One sheet of the stator in a small AC speed generator. Two opposite poles are excited with 24 V at 400 Hz; the other two, at right angles, pick up a signal through a turning aluminium cup.
- Cup: 18.5 mm outside, turning on the axis
- Housing seat: 44 mm bore; the finished stack is 7 mm high
- Two M2.5 screws clamp the stack, opposite each other on a 39.5 mm circle
- Each pole carries a coil 2.4 mm deep over 1 mm of insulation, between radii of 11.7 and 14.8 mm
- One space between poles must take four terminal pins at a radius of 15 mm
- Sheets must stay together as a pack during winding
- 42,000 a year

At 400 Hz solid iron would lose its field to eddy currents, so the stack is made of coated M400-50A sheets, 0.5 mm thick. At 42,000 a year a progressive die suits them.

The 19 mm bore leaves 0.25 mm of air round the cup. Four poles, 5 mm wide, end in shoes 11.6 mm wide that spread the field over the cup; about 2.4 mm stays open between neighbouring shoes. The yoke's inside is 34 mm, which gives coils and pins their room. Its outside is 43.85 mm, a sliding fit in the seat.

The screws pass through open notches, 2.9 mm wide, behind two of the poles, where the flux divides to both sides. Behind the other two, half-sheared pegs of 2 mm grip the next sheet, so the pack leaves the die in one piece and can be wound without rivets. Pegs in every sheet would lock each pack to the next, though. In one sheet of every 14, at the end the pegs point to, the die therefore pierces 2 mm holes right through in place of the pegs. They take its neighbour's pegs and grip nothing beyond, so that the packs part at 7 mm. The program draws the ordinary sheet, or with PIERCED set to True the one that ends a pack.

The part in CadQuery (millimetres):

```python
"""Generator lamination."""

from math import cos, radians, sin
import cadquery as cq

CLEARANCE = {2.5: 2.9, 3: 3.4, 4: 4.5}
CORNER_ANGLES = (45, 135, 225, 315)
SHEET = 0.5
INTERLOCK_D = 2
INTERLOCK_H = 0.25
INTERLOCK_GRIP = 0.02
TACHO_D = 44
TACHO_YOKE_D = 34
TACHO_BORE = 19
TACHO_POLES, POLE_W, SHOE_W, SHOE_T = 4, 5, 11.6, 1.2
TACHO_PCD = 39.5
TACHO_PLAY = 0.15
PIERCED = False  # True for the one sheet in 14 that ends a pack


def polar(radius, angle):
    return radius * cos(radians(angle)), radius * sin(radians(angle))


def circle_of(diameter, angles):
    """Points on a pitch circle."""
    return [polar(diameter / 2, angle) for angle in angles]


def interlocks(places, z):
    """The pegs that the die half-shears out of a sheet (at its top, z) or the pits that they leave (z = 0); a peg grips in the next sheet's pit."""
    return (
        cq.Workplane("XY", origin=(0, 0, z))
        .pushPoints(places)
        .circle((INTERLOCK_D + (INTERLOCK_GRIP if z else 0)) / 2)
        .extrude(INTERLOCK_H)
    )


def tacho_sketch(lining=0):
    """The poles lie on the diagonals, the slot for the terminals on +x; with a lining the slots are so much smaller."""
    pole_l = TACHO_YOKE_D / 2 + 1
    shoe_l = TACHO_BORE / 2 + SHOE_T + lining
    return (
        cq.Sketch()
        .circle((TACHO_D - TACHO_PLAY) / 2)
        .circle(TACHO_YOKE_D / 2 - lining, mode="s")
        .parray(pole_l / 2, CORNER_ANGLES[0], 360, TACHO_POLES)
        .rect(pole_l, POLE_W + 2 * lining)
        .reset()
        .parray(shoe_l / 2, CORNER_ANGLES[0], 360, TACHO_POLES)
        .rect(shoe_l, SHOE_W)
        .reset()
        .circle(TACHO_BORE / 2, mode="s")
        .clean()
    )


TACHO_NOTCHES, TACHO_INTERLOCKS = CORNER_ANGLES[1::2], circle_of(TACHO_PCD - 1, CORNER_ANGLES[::2])

# notches for its screws
notches = (
    cq.Workplane("XY")
    .polarArray(TACHO_D / 2, TACHO_NOTCHES[0], 360, len(TACHO_NOTCHES))
    .slot2D(TACHO_D - TACHO_PCD + CLEARANCE[2.5], CLEARANCE[2.5])
    .extrude(SHEET)
)
sheet = cq.Workplane("XY").placeSketch(tacho_sketch()).extrude(SHEET).cut(notches)

if PIERCED:  # the holes take the neighbour's pegs, and nothing grips the next pack
    sheet = sheet.cut(
        cq.Workplane("XY").pushPoints(TACHO_INTERLOCKS).circle(INTERLOCK_D / 2).extrude(SHEET)
    )
else:
    sheet = sheet.union(interlocks(TACHO_INTERLOCKS, SHEET)).cut(interlocks(TACHO_INTERLOCKS, 0))

result = sheet
```
